A hollow-shaft encoder rides on a motor's shaft, and its body must be kept from turning. Millimetres from the encoder's front face, rearward; x and y from the shaft's axis.
- Encoder body: 36.5 across; two M2.5 threads in its front face, at y ±14.
- Shaft and encoder hub, up to 12 across, turn in the middle.
- Housing: two posts with M3 threads at x ±26, their faces at 6. The shaft's shoulder lies 1 in front of the encoder.
- The body moves up to 0.45 each way along the shaft, through heat and tolerances. This must not load the encoder's bearings noticeably.
- Turning must be resisted stiffly: play or wind-up appears as position error.
- On assembly the body is turned up to 4° each way to align it, then fixed.
- 20,000 a year.

Soft along the shaft but stiff about it: that is a thin flat ring, held at two points and screwed to the encoder at two others, a quarter turn away. It is stamped from hard 301 strip, 0.4 mm thick, which springs back without set.

The ring is 36 mm across, with a 20 mm hole for the turning hub. Two legs, 13 mm wide, rise outside the encoder's body to feet on the posts. Being wide along the direction of twist, they resist turning.

Flat against the encoder, the ring could bend only one way. Two pressed dimples, 0.48 mm high, carry the encoder at its screws, so the rest is free to bend both ways over the 0.45 mm needed.

The feet have slots 3.6 mm wide and 7.6 mm long, across the legs. With M3 screws they allow about 5° of turning each way for alignment.

The part in CadQuery (millimetres):

```python
"""Encoder tether. Stiff against turning and soft along the shaft; the slots in its feet let the encoder be aligned.
The part's Z runs rearward from the ring's front face, 0.88 in front of the encoder's; the names in _z count from the motor's mounting face."""

import cadquery as cq

stub_z = 132
post_z = 139
tether_x = 26
encoder_z = stub_z + 1
encoder_screw_r = 14
tether_t, tether_bend, tether_w, tether_leg_x, tether_tip = 0.4, 1.6, 13, 20.5, 29.3
tether_d, tether_bore, tether_slot, tether_slot_w, tether_corner = 36, 20, 4, 3.6, 2
dimple_d, dimple_h = 5.4, 1.2 * tether_t  # the encoder stands on two dimples, so that the ring is free to flex both ways
tether_z = encoder_z - dimple_h - tether_t
metric = {2: (0.4, 1.6, 2.4), 2.5: (0.45, 2.05, 2.9), 3: (0.5, 2.5, 3.4), 4: (0.7, 3.3, 4.5)}

tether_rise = post_z - tether_z
outer_bend = tether_bend + tether_t
screws = [(0, encoder_screw_r), (0, -encoder_screw_r)]

tether = (
    cq.Workplane("XZ")
    .moveTo(0, 0)
    .lineTo(tether_leg_x - outer_bend, 0)
    .tangentArcPoint((tether_leg_x, outer_bend), relative=False)
    .lineTo(tether_leg_x, tether_rise - tether_bend)
    .tangentArcPoint((tether_leg_x + tether_bend, tether_rise), relative=False)
    .lineTo(tether_tip, tether_rise)
    .lineTo(tether_tip, tether_rise + tether_t)
    .lineTo(tether_leg_x + tether_bend, tether_rise + tether_t)
    .tangentArcPoint((tether_leg_x - tether_t, tether_rise - tether_bend), relative=False)
    .lineTo(tether_leg_x - tether_t, outer_bend)
    .tangentArcPoint((tether_leg_x - outer_bend, tether_t), relative=False)
    .lineTo(0, tether_t)
    .mirrorY()
    .extrude(tether_w / 2, both=True)
    .edges("|Z")
    .edges("<X or >X")
    .fillet(tether_corner)
)
tether = tether.union(cq.Workplane("XY").circle(tether_d / 2).extrude(tether_t))

dimple = cq.Solid.makeCone(dimple_d / 2 + dimple_h, dimple_d / 2, dimple_h)
dimples = cq.Workplane("XY").pushPoints(screws).eachpoint(lambda loc: dimple.moved(loc))
tether = tether.union(dimples.translate((0, 0, tether_t))).cut(dimples)

holes = (
    cq.Workplane("XY")
    .circle(tether_bore / 2)
    .pushPoints(screws)
    .circle(metric[2.5][2] / 2)
    .pushPoints([(tether_x, 0), (-tether_x, 0)])
    .slot2D(tether_slot + tether_slot_w, tether_slot_w, 90)
    .extrude(tether_rise + tether_t)
)

result = tether.cut(holes)
```
